Between a foam wing and the thin plywood rib on its root, a survey drone needs a 6 mm spacer that shows as an orange band round the joint.

Datum: front of the root section, chord plane.
- Outline: the wing's root section, 455 mm long, about 25 mm above the plane and 26 below.
- Beam sleeve: 18 mm, at 240.
- Steadying pin: 8 mm, at 122, up to 0.7 mm out fore and aft. It presses up or down with 28 N.
- Fixing plate: 44 mm wide, 3 thick, centred at 240, its top 10.5 below the plane.
- Servo lead with its plug, 8 x 3 mm: a way through 16 mm wide, at 285, 9 mm or more below the plane, laid in from underneath.

The rib and a small fairing let into it hide the inboard face. Keep the weight down. The band sees sun and handling. Quantity: 600 a year, one shape for both sides.

Orange ABS sheet, 6 mm thick, keeps its colour when scratched. Sun fades plain ABS and makes it brittle, so the outer edge must have a coat of water-based clear lacquer with a UV absorber. The part is a flat profile, so a router cuts it without tooling. A laser would melt and stain the edge, which is the very band that shows, and its fumes from ABS are toxic.

The pin gets a slot 9.4 mm long and 8.2 mm high: free fore and aft, close in height, where it stops the wing from turning. Its 28 N on 8 x 6 mm is 0.6 MPa. About 9 mm of sheet is left on each side of it.

Because the inboard face is hidden, the cap can have large openings. Three round-ended windows, 88 x 28, 78 x 34 and 100 x 13 mm, take out about 37 g.

The sleeve's hole is 18.2 mm and runs into the plate's slot below it. That slot is 47 mm long, because a 3 mm cutter leaves 1.5 mm radii in its corners. Between them it is straight for 44 mm, the plate's full width. A slot of 44.4 mm would be straight for only 41.4 mm, and its corners would catch the plate. The lead's notch is open at the bottom edge, so the lead is laid in rather than threaded.

The model, in OpenSCAD:

```openscad
// Root cap. x runs aft, with the front of the section at x = 250; y runs up from the chord plane.

$fn = 96;

EDGE = 1.6;  // half of a foam trailing edge
LEAD_X = 535;
LEAD_SLOT = [16, 7];  // the lead's notch is 16 wide, and its top lies 7 / 2 above SLOT_Z
SLOT_Z = -12.5;
NOSE = 250;
TAIL = 705;
UP = 24;
DOWN = 25;
FALL_UP = 1.3;
FALL_DOWN = 0.9;
SPAR_X = 490;
CROSS_X = 372;
SLEEVE_D = 18;
THICK_PLY = 3;
CAP_T = 6;
JOINER_FLAT = 10.5;
PIN_D = 8;
PITCH_PLAY = 1.4;  // the pin's slot is this much longer than the pin, for error in its distance from the sleeve
FIX_PLATE = [44, 92];
CUTTER_D = 3;  // the plate's slot is this much longer than the plate is wide, so that its round corners clear the plate
CAP_WINDOWS = [[270, 358, 28], [386, 464, 34], [520, 620, 13]];  // from, to and height, behind the wing rib
SPLINE_STEPS = 24;  // facets between two points of the aerofoil
eps = 0.1;

// One side of an aerofoil at the fraction t of its chord.
function height(t, depth, fall) =
    let (crest = 1 / (1 + 2 * fall))
    depth * sqrt(t / crest) * pow((1 - t) / (1 - crest), fall) + EDGE * sqrt(t);

// A smooth cubic spline through the points p, one unit of parameter apart.
// Its end slopes are those of the cubic through the four points at that end.
function end_slope(a, b, c, d) = (-11 * a + 18 * b - 9 * c + 2 * d) / 6;

function ratio(i) = i == 0 ? 0 : 1 / (4 - ratio(i - 1));

function partial(p, i) =
    i == 0 ? end_slope(p[0], p[1], p[2], p[3])
           : (3 * (p[i + 1] - p[i - 1]) - partial(p, i - 1)) * ratio(i);

function slope(p, i) =
    let (n = len(p) - 1)
    i == n ? -end_slope(p[n], p[n - 1], p[n - 2], p[n - 3])
           : partial(p, i) - ratio(i) * slope(p, i + 1);

function spline(p) =
    let (n = len(p) - 1, m = [for (i = [0 : n]) slope(p, i)])
    concat(
        [for (i = [0 : n - 1], j = [0 : SPLINE_STEPS - 1])
            let (u = j / SPLINE_STEPS, v = 1 - u)
            v * v * (1 + 2 * u) * p[i] + u * v * v * m[i]
            + u * u * (3 - 2 * u) * p[i + 1] - u * u * v * m[i + 1]],
        [p[n]]
    );

// An aerofoil section.
module foil(nose, tail, up, down, fall_up, fall_down) {
    steps = [for (k = [0 : 12]) pow(k / 12, 2)];
    line = concat(
        [for (k = [12 : -1 : 0]) [nose + (tail - nose) * steps[k], height(steps[k], up, fall_up)]],
        [for (k = [1 : 12]) [nose + (tail - nose) * steps[k], -height(steps[k], down, fall_down)]]
    );
    polygon(spline(line));
}

module rounded_rectangle(width, tall, r) {
    offset(r = r)
        square([width - 2 * r, tall - 2 * r], center = true);
}

module slot(length, tall) {
    hull()
        for (side = [-1, 1])
            translate([side * (length - tall) / 2, 0])
                circle(d = tall);
}

// For the sleeve and the fixing plate, and a notch that the servo's lead is laid into from below.
module wing_root_cuts() {
    translate([SPAR_X, 0])
        circle(d = SLEEVE_D + 0.2);
    translate([SPAR_X, -JOINER_FLAT - THICK_PLY / 2])
        rounded_rectangle(FIX_PLATE[0] + CUTTER_D, THICK_PLY + 0.2, CUTTER_D / 2);
    translate([SPAR_X, -SLEEVE_D / 2])
        square([SLEEVE_D * 2 / 3, 2 * THICK_PLY], center = true);
    translate([LEAD_X, SLOT_Z + LEAD_SLOT[1] / 2 - 30 / 2])
        rounded_rectangle(LEAD_SLOT[0], 30, 4);
}

difference() {
    linear_extrude(CAP_T)
        foil(NOSE, TAIL, UP, DOWN, FALL_UP, FALL_DOWN);

    translate([0, 0, -eps])
        linear_extrude(CAP_T + 2 * eps) {
            translate([CROSS_X, 0])
                slot(PIN_D + PITCH_PLAY, PIN_D + 0.2);
            for (w = CAP_WINDOWS)
                translate([(w[0] + w[1]) / 2, 0])
                    slot(w[1] - w[0], w[2]);
            wing_root_cuts();
        }
}
```
